Behind a toy robot's black visor, one piece must glow red as two eye rings and a border. Positions are from the head's centre on its seam.

- Face window: goggle-shaped, 65 × 31.2 mm, centred 3 mm up, in a curved shell 1.1 mm thick.
- The visor leaves open a 1.5 mm border and two rings, 17.2 mm outside and 12.4 mm inside, at ±14.8 mm. Each ring is split by two 1.5 mm bridges. The visor's 2.2 mm studs are at (0, 7.5) and (0, −1.5), and a gate stub lies under its end at (−31, 2.2).
- Two 4.6 mm bosses at (0, 19) and (0, −13) carry a lamp board, its face 10 mm forward. An LED shines behind each half ring.
- The head's rear half offers a rib at the seam on each side, 3 mm up, from 31 mm outward.
- Load: 30 N on one eye.
- Quantity: 100,000 a year.

Four point lights must look like even rings, so the material is transparent ABS, tinted red, with a diffuser. Moulding gives all the lit lines in one piece, so they can't shift against each other.

A 1.1 mm plate follows the face's curve behind the shell and reaches about 1.5 mm past the window. Ridges rise from it through the visor's openings and end 0.15 mm below the skin. The border ridge is 1.3 mm wide, which leaves 0.1 mm to the shell and to the visor.

Two sleeves with 4.9 mm bores slip over the bosses and stand on the lamp board. Both lie on the centreline, so a push on an eye, 14.8 mm to one side, would rock the plate. Legs at ±32.4 mm, 8 mm wide and 1.1 mm thick, run back to the rear half's ribs and stop that.

Holes of 2.35 mm take the visor's studs, and a small window clears its gate stub.

The part in CadQuery (millimetres):

```python
"""Eye lens. A milky red plate behind the visor, whose ridges come through it as the lit border and the eye rings. It stands on two sleeves and two legs."""

import math
import cadquery as cq

WALL = 1.1  # head and body shells
THIN = 1.1
DRAFT, PIN_DRAFT, SEAM_DRAFT = 1, 0.5, 1.5
VESTIGE = 0.6  # room for what is left of a gate
ROOM = 0.15
SMALL = dict(d=2.3, pilot=1.8, clear=2.5, boss=4.6, well=4.9, head=4.4, head_h=1.9)  # tapping screw 2.3
HEAD = (44, 30, 27)
HEAD_FULL = 2.5
EYE_X, EYE_Y, EYE_OUT, EYE_IN, EYE_BRIDGE = 14.8, 3, 8.5, 6.3, 1.7
GOGGLES = [(4.7, 10.7), (7.6, 15.6), (22.5, 14.4), (29.3, 9), (32.5, 1.2), (32.5, -2.8), (29, -10.2), (22, -15.4), (7.6, -15.6), (4.5, -9.8)]
BORDER = 1.4  # the lit edge round the visor
VISOR_STUDS, STUD_D = [(0, EYE_Y + 4.5), (0, EYE_Y - 4.5)], 2.2
VISOR_GATE, GATE_W, GATE_LAP = (BORDER + 0.1 - GOGGLES[4][0], EYE_Y - 0.8), 2, 0.8  # it laps under one end of the visor
EYE_BOSSES, EYE_BOARD_Z = [(0, 19), (0, -13)], 10
LEG_X, LEG_W = 32.4, 8  # the legs on which the eye lens's ends stand


def slope(angle):
    return math.tan(math.radians(angle))


def polar(r, angle):
    return r * math.cos(math.radians(angle)), r * math.sin(math.radians(angle))


def level(z):
    return cq.Workplane("XY", origin=(0, 0, z))


def post(at, z0, z1, d, draft=PIN_DRAFT):
    """A boss or core pin along Z: d across at z0, narrowing toward z1 by the draft."""
    length = z1 - z0
    return cq.Workplane(obj=cq.Solid.makeCone(d / 2, d / 2 - length * slope(draft), length, cq.Vector(*at, z0)))


def skull(inset=0):
    """Half of a full ellipsoid that leans in from the seam, set in from its skin."""
    a, b, depth = (size - inset for size in HEAD)
    sections = []
    for angle in (0, 9, 18, 27, 36, 45, 54, 62, 70, 78, 86):
        c, s = polar(1, angle)
        r = (c**HEAD_FULL + s**HEAD_FULL) ** (-1 / HEAD_FULL)
        size = r * c * (1 - r * s * depth * slope(SEAM_DRAFT) / b)
        sections.append(level(r * s * depth).ellipse(a * size, b * size).val())
    return cq.Solid.makeLoft(sections)


def goggles(grow, z):
    right, left = ([(s * x, y + EYE_Y) for x, y in GOGGLES] for s in (1, -1))
    return (
        level(z)
        .moveTo(*right[2])
        .polyline([right[1], right[0], left[0], left[1], left[2]], includeCurrent=True)
        .threePointArc(left[3], left[4])
        .lineTo(*left[5])
        .threePointArc(left[6], left[7])
        .polyline([left[8], left[9], right[9], right[8], right[7]], includeCurrent=True)
        .threePointArc(right[6], right[5])
        .lineTo(*right[4])
        .threePointArc(right[3], right[2])
        .close()
        .offset2D(grow)
    )


def eye_rings(z0, z1):
    eyes = [(EYE_X, EYE_Y), (-EYE_X, EYE_Y)]
    rings = level(z0).pushPoints(eyes).circle(EYE_OUT).circle(EYE_IN).extrude(z1 - z0)
    bridges = level(z0).pushPoints(eyes).rect(2 * EYE_OUT + 2, EYE_BRIDGE).extrude(z1 - z0)
    return rings.cut(bridges)


def leg(x, z0, z1):
    """A leg that widens toward z1 by the draft, with sharp corners."""
    thick, spread = 1.1, 2 * (z1 - z0) * slope(PIN_DRAFT)
    return (
        level(z0)
        .center(x, EYE_Y)
        .rect(thick, LEG_W)
        .workplane(offset=z1 - z0)
        .rect(thick + spread, LEG_W + spread)
        .loft(ruled=True)
    )


LENS_FACE, LENS_BACK = WALL + ROOM, WALL + ROOM + THIN


def gate_window():
    """Room in the eye lens for what is left of the gate under the visor."""
    x, y = VISOR_GATE
    return (
        level(10)
        .center(x + GATE_LAP / 2, y)
        .rect(GATE_LAP + 2 * VESTIGE, GATE_W + 2 * VESTIGE)
        .extrude(20)
        .edges("|Z")
        .fillet(0.5)
        .intersect(skull(LENS_FACE - 0.05))
    )


flange = (
    goggles(1.7, 10)
    .extrude(1)
    .union(level(10).center(0, EYE_Y).slot2D(EYE_BOSSES[0][1] - EYE_BOSSES[1][1] + 8.6, 8.6, 90).extrude(1))
    .union(level(10).center(0, EYE_Y).rect(16, 33).extrude(1))
    .faces("<Z")
    .wires()
    .toPending()
    .extrude(20, combine=False, taper=DRAFT)
)
ridges = goggles(-0.1, 5).extrude(25).cut(goggles(-BORDER, 5).extrude(25)).union(eye_rings(5, 30))

inside = skull(LENS_FACE + 0.6)
lens = flange.intersect(skull(LENS_FACE)).cut(skull(LENS_BACK))
lens = lens.union(ridges.intersect(skull(0.15)).cut(inside))
for at in EYE_BOSSES:
    lens = lens.union(post(at, EYE_BOARD_Z, 30, 6.9, -DRAFT).intersect(inside))
for s in (1, -1):
    lens = lens.union(leg(s * LEG_X, 0.05, 30).intersect(inside))

# Where a lens slips over the bosses of its board.
for at in EYE_BOSSES:
    lens = lens.cut(post(at, EYE_BOARD_Z - 1, 45, SMALL["boss"] + 2 * ROOM, -0.7))
lens = lens.cut(level(20).pushPoints(VISOR_STUDS).circle((STUD_D + 0.15) / 2).extrude(10))
lens = lens.cut(gate_window())

result = lens
```
